The electronics in the back of a desktop robot hand need a cover that a learner can take off, and that bears 20 N from a hand, indoors. From a datum in mid-palm on the index knuckle's axis (x to the thumb, y out of the back, z to the fingertips), it mounts on a deck plate between y = 10.5 and 13 mm with a free edge at x = 28.5 from z = -88.4 to -61.6, and on a post whose face at x = -42.7 has an M3 pilot hole at y = 2, z = -73. Inside, a controller reaches y = 32.6 and has a mini USB socket at (-25, 30.6, -74) facing -x, for a plug of 10.6 x 8.5 mm; one finger's drive pin reaches y = 33.5 near x = 9, z = -37, and the index finger's drive, near x = 30, z = -36, stays uncovered. Yearly need: 100.

A learner opens this often, so I use one screw and a hook. The hook runs 26 mm along the deck's free edge and grips it by 2.5 mm; its rear jaw is relieved so that the shell can swing shut. On the other side a 3 mm tab reaches forward to the post and takes the M3 screw.

The shell is PLA with a 1.8 mm wall, printed upright on its wrist edge. Supports go under the tab, the hook and the window, and under the raised field's steps of 3.6 mm and more: its lower edge outside and its upper edge inside.

Its back is a full oval at y = 36.4 mm. Over the controller a raised field of about 55 x 49 mm stands at y = 40, which leaves 5.6 mm over the USB socket. Seven slanting slots, 2.2 mm wide, let air through.

The USB window is about 20 mm tall, so the plug passes freely. Near the drive pin the curved wall comes close, so a pocket thins it to 1.1 mm there. A notch in the top corner leaves the index drive free.

CAD program (CadQuery, mm):

```python
"""Back shell."""

import math
import cadquery as cq

M3_SINK = 6.4
M3_FREE = 3.3
PROUD = 0.8
BEVEL = 0.6
SHELL_ROWS = [(-127.5, -34, 33, 36.4), (-85, -44.2, 34.2, 36.4), (-45, -54.5, 35.3, 36.4), (-8, -64.5, 36, 36.4)]
SHELL_MID, SHELL_FULL, SHELL_WALL, SHELL_EDGE = 9, (3.2, 2.5), 1.8, (14, 10, 20)  # edge: thumb side; other side at the wrist and at the top
SHELL_CORNER_X, SHELL_TOP, SHELL_NOTCH = -56.5, [(31, -11.5), (-15, -14.5), (-64, -28)], [(31, -11.5), (23, -27), (9, -42.5), (40, -45)]
COVER, COVER_Y, COVER_R, COVER_BLEND = [(26.5, -44), (-28.7, -50.5), (-25, -93), (26.5, -93)], 40, 6, 2.6
SLOT_W, SLOT_SLANT, SLOT_PITCH, SLOT_X, SLOT_Z = 2.2, 28, 8.15, 13.4, -86.6
SLOT_SPANS = [(0, 17.5), (0, 35.5), (0, 41.5), (0, 40), (0, 38.5), (12, 37), (26, 35)]  # along each slot, from the lowest ends
USB_WINDOW, USB_YS = [(-23, -61.5, (0, 0)), (-44, -64.5, (6, -11)), (-39.5, -85, (6, -11)), (-21, -83.5, (0, 0))], (20, 36.8)  # x, z, and how its side leans in x
PIN_POCKET, PIN_POCKET_WALL = (2, 17, -42, -27), 1.1  # x and z limits of the room inside the shell for the middle knuckle's pin
TAB_X, TAB_Y, TAB_Z, TAB_R, TAB_FOOT, TAB_T, TAB_ROOT = -42.7, 2, -73, 5, 11, 3, 20
HOOK_X, HOOK_Z, HOOK_GRIP, HOOK_T, HOOK_PLAY = 28.5, (-88, -62), 2.5, 2.4, 0.4  # on the thumb side the shell hooks round the deck's edge
DECK_Y = 13
DECK_T = 2.5
AGAINST_X = (0, -90, 0)
FROM_BACK = (0, 60, 0)  # origin of sketches in the hand's x and z, drawn forward through it


def slab(x, y, z):
    """A box between two limits on each axis."""
    return cq.Workplane(origin=(x[0], y[0], z[0])).box(x[1] - x[0], y[1] - y[0], z[1] - z[0], centered=False)


def turned(side):
    """A solid of revolution from its half section, given as (radius, height)."""
    return cq.Workplane("XZ").polyline(side).close().revolve(360, (0, 0), (0, 1))


def screw_way(depth, d=M3_FREE):
    """The room for a countersunk M3 whose head ends at z = 0, over a free hole or a pilot hole."""
    rim = M3_SINK / 2
    return turned([(0, 3), (rim, 3), (rim, 0), (d / 2, d / 2 - rim), (d / 2, -depth), (0, -depth)])


def oval(x, y, half_x, half_y, full, z):
    """A closed section, fuller than an ellipse; full is a pair, for the +x and the -x half."""
    points = []
    for k in range(24):
        c, s = math.cos(k * math.pi / 12), math.sin(k * math.pi / 12)
        n = full[c < 0]
        r = (abs(c) ** n + abs(s) ** n) ** (-1 / n)
        points.append(cq.Vector(x + half_x * r * c, y + half_y * r * s, z))
    return cq.Wire.assembleEdges([cq.Edge.makeSpline(points, periodic=True, parameters=list(range(25)))])


def shell_body(wall):
    return cq.Workplane(obj=cq.Solid.makeLoft([
        oval((x0 + x1) / 2, SHELL_MID, (x1 - x0) / 2 - wall, back - SHELL_MID - wall, SHELL_FULL, z)
        for z, x0, x1, back in SHELL_ROWS
    ]))


def cover_body(wall):
    return (
        cq.Workplane("XZ", origin=(0, COVER_Y - wall, 0))
        .polyline(COVER).close()
        .offset2D(-COVER_R)
        .offset2D(COVER_R - wall)  # rounds the corners
        .extrude(16)
        .faces(">Y").edges().fillet(COVER_BLEND - wall)
    )


def usb_way():
    """The way to the Nano's USB socket."""
    (a, b, c, d), (e, f, g, h) = [
        [(x + leans[i], y, z) for x, z, leans in USB_WINDOW] for i, y in enumerate(USB_YS)
    ]
    sides = [(a, b, c, d), (e, f, g, h), (a, b, f), (a, f, e), (b, c, g, f), (c, d, h), (c, h, g), (d, a, e, h)]
    faces = [cq.Face.makeFromWires(cq.Wire.makePolygon(side, close=True)) for side in sides]
    return cq.Workplane(obj=cq.Solid.makeSolid(cq.Shell.makeShell(faces)))


def tab_place():
    """The head of the screw that holds the back shell."""
    return cq.Location((TAB_X - TAB_T - PROUD, TAB_Y, TAB_Z), AGAINST_X)


low, high = SHELL_ROWS[0][0], SHELL_ROWS[-1][0]
shell = shell_body(0).union(cover_body(0))
shell = shell.cut(shell_body(SHELL_WALL)).cut(cover_body(SHELL_WALL))
shell = shell.cut(shell_body(PIN_POCKET_WALL).intersect(slab(PIN_POCKET[:2], (SHELL_MID, COVER_Y), PIN_POCKET[2:])))
shell = shell.cut(slab((0, 70), (-40, SHELL_EDGE[0]), (low - 1, 0)))
shell = shell.cut(
    cq.Workplane("YZ")
    .polyline([(-40, low - 1), (SHELL_EDGE[1], low - 1), (SHELL_EDGE[1] + 1, TAB_Z), (SHELL_EDGE[2], -28), (SHELL_EDGE[2] + 5, high + 1), (-40, high + 1)])
    .close()
    .extrude(-70)
)
shell = shell.cut(
    cq.Workplane("XZ", origin=FROM_BACK)
    .moveTo(*SHELL_TOP[0])
    .threePointArc(SHELL_TOP[1], SHELL_TOP[2])
    .lineTo(-70, 0)
    .lineTo(SHELL_NOTCH[3][0], 0)
    .lineTo(*SHELL_NOTCH[3])
    .lineTo(*SHELL_NOTCH[2])
    .threePointArc(SHELL_NOTCH[1], SHELL_NOTCH[0])
    .close()
    .extrude(120)
)
shell = shell.cut(slab((-70, SHELL_CORNER_X), (0, COVER_Y), (low, high)))  # a blunt top corner
shell = shell.cut(usb_way())

slots = cq.Workplane("XZ", origin=FROM_BACK)
slant = math.radians(90 - SLOT_SLANT)
for k, (start, end) in enumerate(SLOT_SPANS):
    middle = (start + end) / 2
    slots = slots.moveTo(
        SLOT_X - k * SLOT_PITCH + middle * math.cos(slant), SLOT_Z + middle * math.sin(slant)
    ).slot2D(end - start + SLOT_W, SLOT_W, 90 - SLOT_SLANT)
shell = shell.cut(slots.extrude(60 - COVER_Y + SHELL_WALL + 0.5))

# the tab that reaches forward to the deck's post
tab = (
    cq.Workplane("YZ", origin=(TAB_X, 0, 0))
    .moveTo(TAB_ROOT, TAB_Z + TAB_R)
    .lineTo(TAB_Y, TAB_Z + TAB_R)
    .threePointArc((TAB_Y - TAB_R, TAB_Z), (TAB_Y, TAB_Z - TAB_R))
    .lineTo(TAB_Y + 10, TAB_Z - TAB_FOOT)
    .lineTo(TAB_ROOT, TAB_Z - TAB_FOOT)
    .close()
    .extrude(-TAB_T)
    .faces("<X").edges().filter(lambda e: e.Center().y < SHELL_EDGE[0])
    .chamfer(BEVEL)
    .union(slab((TAB_X - 8, TAB_X), (SHELL_EDGE[0], TAB_ROOT), (TAB_Z - TAB_FOOT, TAB_Z + TAB_R)))
)

# the hook; its rear jaw is relieved, so that the shell swings shut
tip, root, front, back = HOOK_X - HOOK_GRIP, HOOK_X + HOOK_PLAY, DECK_Y - DECK_T, DECK_Y + HOOK_PLAY
hook = (
    cq.Workplane("XY", origin=(0, 0, HOOK_Z[0]))
    .polyline([
        (tip, front - HOOK_T), (root + HOOK_T, front - HOOK_T), (root + HOOK_T, SHELL_EDGE[0]), (root + 8, SHELL_EDGE[0]), (root + 8, back + 7), (root + 2, back + 7),
        (tip, back + HOOK_T), (tip, back), (root, back + 0.8), (root, front), (tip, front),
    ])
    .close()
    .extrude(HOOK_Z[1] - HOOK_Z[0])
)

holders = tab.union(hook).intersect(shell_body(0.3))
shell = shell.union(holders)
shell = shell.cut(cq.Workplane(obj=screw_way(TAB_T + 2).val().moved(tab_place())))

result = shell
```
